The handle of a winch's crank spins on this pin, which is fixed to the end of a 6 mm steel arm through an 8.4 mm hole. The handle is a 92 mm plastic grip. At the arm's end its bore is 12.4 mm. At the other end it has a recess 22.4 mm across, whose floor lies 84.2 mm from the arm's end of the grip. The pin must keep the grip on without pinching it, and nothing may stand out of the recess. A hand pushes with 200 N at the middle of the grip. 50,000 a year, outdoors.

At this volume cold heading suits a headed pin: it wastes little steel, and the thread is rolled. Bolt steel 23MnB4 is made for it.

The bearing part is 12 mm across and 85 mm long, which gives the grip 0.8 mm of end play. The head, 22 mm across and 4 mm thick, keeps the grip on, guides it in the recess and stays below its rim.

An M8 thread, 27 mm long, passes through the arm with room for a nut on each side and a washer under the shoulder. The push acts about 55 mm from the arm's face, so the thread sees up to 11 N m there, or about 415 MPa at its core. Mild steel would yield, so the pin is hardened to 30 HRC.

A 6 mm hexagon socket in the head holds the pin while the nuts are tightened.

CAD program (FreeCAD, mm):

```python
"""Spindle. Its shoulder stands on z = 0."""

import math

import FreeCAD as App
import Part
from FreeCAD import Vector

SPINDLE_D, SPINDLE_L, SPINDLE_HEAD, SPINDLE_HEAD_H = 12, 85, 22, 4
SOCKET_AF, SOCKET_DEPTH = 6, 4  # a key holds the spindle while its nuts are tightened
SPINDLE_THREAD = 8
SPINDLE_THREAD_L = 27

r, thread, top = SPINDLE_D / 2, SPINDLE_THREAD / 2, SPINDLE_L + SPINDLE_HEAD_H

socket_r = SOCKET_AF / 2 / math.cos(math.pi / 6)
corners = [
    Vector(socket_r * math.cos(i * math.pi / 3), socket_r * math.sin(i * math.pi / 3), top)
    for i in range(6)
]
socket = Part.Face(Part.makePolygon(corners + corners[:1])).extrude(Vector(0, 0, -SOCKET_DEPTH))

head = Part.makeCylinder(SPINDLE_HEAD / 2, SPINDLE_HEAD_H, Vector(0, 0, SPINDLE_L))
head = head.makeFillet(0.5, [e for e in head.Edges if e.isClosed()])

shank = Part.makeCylinder(r, SPINDLE_L)
thread_end = Part.makeCone(thread - 0.8, thread, 0.8, Vector(0, 0, -SPINDLE_THREAD_L))
thread_body = Part.makeCylinder(thread, SPINDLE_THREAD_L - 0.8, Vector(0, 0, 0.8 - SPINDLE_THREAD_L))

result = shank.multiFuse([head, thread_body, thread_end]).cut(socket).removeSplitter()
Part.show(result)
```
